Two cross members straddle each axle of our parcel robot and hold the tops of the dampers; this one is used three times in a frame, 90 a year. It fits between side rails whose inner faces are 710 mm apart and which are 40 mm high; a flat deck lies over all of them.

Measured from the middle, a 12 mm damper pin crosses it at 185 mm on either side, at mid-height. Each pin runs in a round boss, 22 mm across, that is welded through the member. In two of the three places the locker above is held by M8 screws from the top, at 300 mm either side. An 8 mm upright plate is welded along the underside. In a pothole each damper position pushes up with a net 2.6 kN, which the ends carry into the rails.

Bending decides the section. Between damper and rail the lever is 355 - 185 = 170 mm, so the moment is 2.6 kN x 170 mm = 442 N m. Square 6061-T6 tube of 40 x 40 x 3 mm has 5,100 mm³, which gives 87 MPa against roughly 110 MPa as welded. It also matches the rails' height, so the deck lies flat.

The tube is sawn to 710 mm and drilled in a jig. Holes of 22.25 mm go through both side walls for the bosses. They sit at mid-height, where they cost little strength, and their 0.25 mm of play lets a boss slide in before welding.

For the locker's screws the top wall alone has 11 mm holes for M8 rivet nuts, since 3 mm is too thin for a thread. Nothing distinguishes left from right or front from back, so one piece serves all three places; in one of them the locker's holes stay empty.

The part in OpenSCAD (millimetres):

```openscad
// Axle member.

$fn = 96;

SIDES = [1, -1];
RIVET_NUT_HOLE = 11;
BOSS_HOLE = 22.25;
DAMPER_TOP = [185, 0, 578];
TUBE = 40;
TUBE_WALL = 3;
FRAME_HALF = 395;
MEMBER_HALF = FRAME_HALF - TUBE;
LOCKER_BOLT_X = 300;
eps = 0.1;

module box_tube(w, h, wall, length) {
    linear_extrude(length, center = true)
        difference() {
            square([w, h], center = true);
            square([w - 2 * wall, h - 2 * wall], center = true);
        }
}

// Drills down the z axis from the origin.
module bore(d, depth) {
    translate([0, 0, -depth - eps])
        cylinder(d = d, h = depth + 2 * eps);
}

difference() {
    rotate([90, 0, 90])
        box_tube(TUBE, TUBE, TUBE_WALL, 2 * MEMBER_HALF);

    for (s = SIDES) {
        // locker bolts, through the top wall
        translate([s * LOCKER_BOLT_X, 0, TUBE / 2])
            bore(RIVET_NUT_HOLE, TUBE_WALL);

        // damper bosses, through both side walls
        translate([s * DAMPER_TOP.x, TUBE / 2, 0])
            rotate([-90, 0, 0])
                bore(BOSS_HOLE, TUBE);
    }
}
```
